On an underwater glider's back, an oxygen sensor 36 mm across and 72 mm long lies fore and aft, with its axis 175 mm above the body's axis. Design the mount that carries it on a removable panel 3 mm thick. Under the mount's middle the panel's outside has a radius of 140.8 mm about the body's axis, and it falls toward the tail along a 1,400 mm arc, at 6.6° there. Two 3.5 by 13 mm tapping screws come up through the panel, 15 mm ahead of and behind the middle. A worm-drive clamp with a band 9 mm wide and 0.7 mm thick holds the sensor down. The load is slow flow, the sensor's 175 g and deck handling in sea water; 30 are built a year.

The underside has to match a surface curved in two directions, so I print it in PA12 and paint it. It is cut to the panel's shape with 0.1 mm left for bedding.

The block is 34 mm wide and 46 mm long. An 18 mm radius trough in its top matches the sensor. The block stops 8 mm below the sensor's axis, so the sensor drops in from above and the band can pull it down.

The band passes through a slot 10 mm wide and 2 mm high under the trough. The 6 mm of nylon above it takes the clamp's pull. The screws' 2.7 mm pilot holes are 11 mm deep, lie outside the slot and stop short of the trough, so no screw can touch the sensor.

CAD program (FreeCAD, mm):

```python
"""Optode cradle: x to port, y up, z forward, from the body's axis under the mount's middle. Stations run forward from the end of the tail boom; the mount's middle is at 540."""

import math
import FreeCAD as App
import Part
from FreeCAD import Vector

FAIRING_R = 150
BAND = (700, 881)
AFT_OGIVE = 1400
OPTODE_D = 36
OPTODE_AXIS = 175
CRADLE_AT = 540
CRADLE_LENGTH = 46
CRADLE_W = 34
CLAMP_W = 9
CLAMP_FLOOR = 151
BAR_FLOOR = 131
MOUNT_SCREWS = [CRADLE_AT - 15, CRADLE_AT + 15]
BEDDING = 0.1


def profile(station, depth=0):
    """Radius and outward normal, along the top, of the aft ogive, so deep under its surface."""
    slope = math.asin((BAND[0] - station) / (AFT_OGIVE - depth))
    r = FAIRING_R - AFT_OGIVE + (AFT_OGIVE - depth) * math.cos(slope)
    return r, Vector(0, math.cos(slope), -math.sin(slope))


def drill_body(at, along, d, depth):
    """A blind hole with a conical end: its mouth, its way in, its size and its full depth."""
    shank = Part.makeCylinder(d / 2, depth + 1.5, at - along * 1.5, along)
    end = Part.makeCone(d / 2, 0, 0.6 * d / 2, at + along * depth, along)
    return shank.fuse(end)


def skin(station, length, depth=0):
    """The fairing's body for a length about the station, so deep under its surface."""
    aft, middle, fore = [Vector(profile(station + z, depth)[0], 0, z) for z in (-length / 2, 0, length / 2)]
    foot, head = Vector(0, 0, aft.z), Vector(0, 0, fore.z)
    section = Part.Wire([
        Part.makeLine(foot, aft),
        Part.Arc(aft, middle, fore).toShape(),
        Part.makeLine(fore, head),
        Part.makeLine(head, foot),
    ])
    return Part.Face(section).revolve(Vector(0, 0, 0), Vector(0, 0, 1), 360)


def saddle(station, length, width, floor, top):
    """A block whose underside is bedded on the panel, with pilot holes for two screws from below."""
    block = Part.makeBox(length, top - floor, width, Vector(-length / 2, floor, -width / 2))
    block = block.makeChamfer(1, block.Edges)
    block = block.cut(skin(station, width + 20, -BEDDING))
    for screw in MOUNT_SCREWS:
        r, normal = profile(screw)
        block = block.cut(drill_body(Vector(0, r, screw - station), normal, 2.7, 11))
    return block


cradle = saddle(CRADLE_AT, CRADLE_W, CRADLE_LENGTH, BAR_FLOOR, OPTODE_AXIS - 8)
cradle = cradle.cut(Part.makeCylinder(OPTODE_D / 2, 2 * CRADLE_LENGTH, Vector(0, OPTODE_AXIS, -CRADLE_LENGTH)))
cradle = cradle.cut(Part.makeBox(CRADLE_W + 2, 2, CLAMP_W + 1, Vector(-(CRADLE_W + 2) / 2, CLAMP_FLOOR - 2, -(CLAMP_W + 1) / 2)))

result = cradle
Part.show(result)
```
